The controllers of a driverless truck stand in a bay that is open at the top. It needs a cover against dust and dropped objects, which one person can take off by hand.

Datum: the outer face of the bay's rear wall and the truck's centreline.

- The walls' top edges are level. The side plates' outer faces are 804 apart.
- A raised frame base starts 242 forward of the datum, and the cover must end before it. It lies on a beam 10 thick, whose rear face is flush with the base's edge and whose top is level with the walls.
- Each end has two M6 threads, 46 and 206 forward, 384 from the centreline.
- A bought bow handle with M6 threads 110 apart goes across the middle, 126 forward.
- It should weigh no more than 6 kg.
- Hands touch every edge.
- 100 are needed a year.

The walls are level and the threads lie in one plane, so a flat plate without folds covers the bay. It is 240 × 804, flush with the rear wall and the side plates, and ends 2 mm before the frame base. That slit opens into the bay: it lets in dust, and thin objects such as an M6 washer, 1.6 mm thick. Before the lid is fitted, a self-adhesive sponge rubber strip, 5 mm thick and 12 mm high, must go along the beam's rear face, standing 2 mm above its top, so that the lid's front edge presses on it.

At 3 mm in S235 it weighs 240 × 804 × 3 mm³ × 7.85 g/cm³ = 4.5 kg, within the 6 kg for one person.

Six holes are cut with the outline: four of 9 mm for the M6 screws at the ends and two of 6.6 mm for the handle, whose screws come from below. The threads at the ends sit in welded ledges, which can lie 1 mm off. There, 6.6 mm would allow only 0.3 mm each way, and the lid might not take all its screws; 9 mm allows 1.5 mm, enough even for a thread that lies 1 mm off both forward and sideways, which is 1.4 mm. Washers of 6.4 × 18 × 1.6 under the screws' heads cover these wide holes. The model leaves out the washers and the rubber strip.

The corners have a radius of 6. Both faces are chamfered by 0.3 mm along the edges before painting, since hands grip them and paint holds badly on a sharp edge. The model leaves these chamfers out.

The model, in FreeCAD:

```python
"""Bay lid. x points forward, and the datum, the rear wall's outer face, lies at x = -300; y = 0 is the truck's centreline, and z = 0 the lid's underside."""

import FreeCAD as App
import Part
from FreeCAD import Vector

BODY_HALF = 402
BAY_BACK = -300
BEAM_HALF = 58
LID_T, LID_SCREW_Y = 3, 384
END_HOLE = 9  # wide for M6, as the threads in the welded ledges can lie 1 off; washers 6.4 x 18 x 1.6 cover it
LEDGE_MID = -174
LEDGE_PITCH = 160
SIDES = (-1, 1)
LEDGE_XS = [LEDGE_MID + s * LEDGE_PITCH / 2 for s in SIDES]
HANDLE_PITCH = 110
CLEAR = {3: 3.4, 4: 4.5, 5: 5.5, 6: 6.6, 8: 9, 10: 11, 12: 13.5, 16: 17.5}


def holes(d, points):
    return [Part.makeCylinder(d / 2, LID_T + 2, Vector(x, y, -1)) for x, y in points]


LID_HOLES = [(x, s * LID_SCREW_Y) for x in LEDGE_XS for s in SIDES]
HANDLE_HOLES = [(LEDGE_MID, s * HANDLE_PITCH / 2) for s in SIDES]

lid = Part.makeBox(-BEAM_HALF - 2 - BAY_BACK, 2 * BODY_HALF, LID_T, Vector(BAY_BACK, -BODY_HALF, 0))
corners = [e for e in lid.Edges if abs(e.Length - LID_T) < 1e-6]
lid = lid.makeFillet(6, corners)
lid = lid.cut(holes(END_HOLE, LID_HOLES) + holes(CLEAR[6], HANDLE_HOLES))

result = lid
Part.show(result)
```
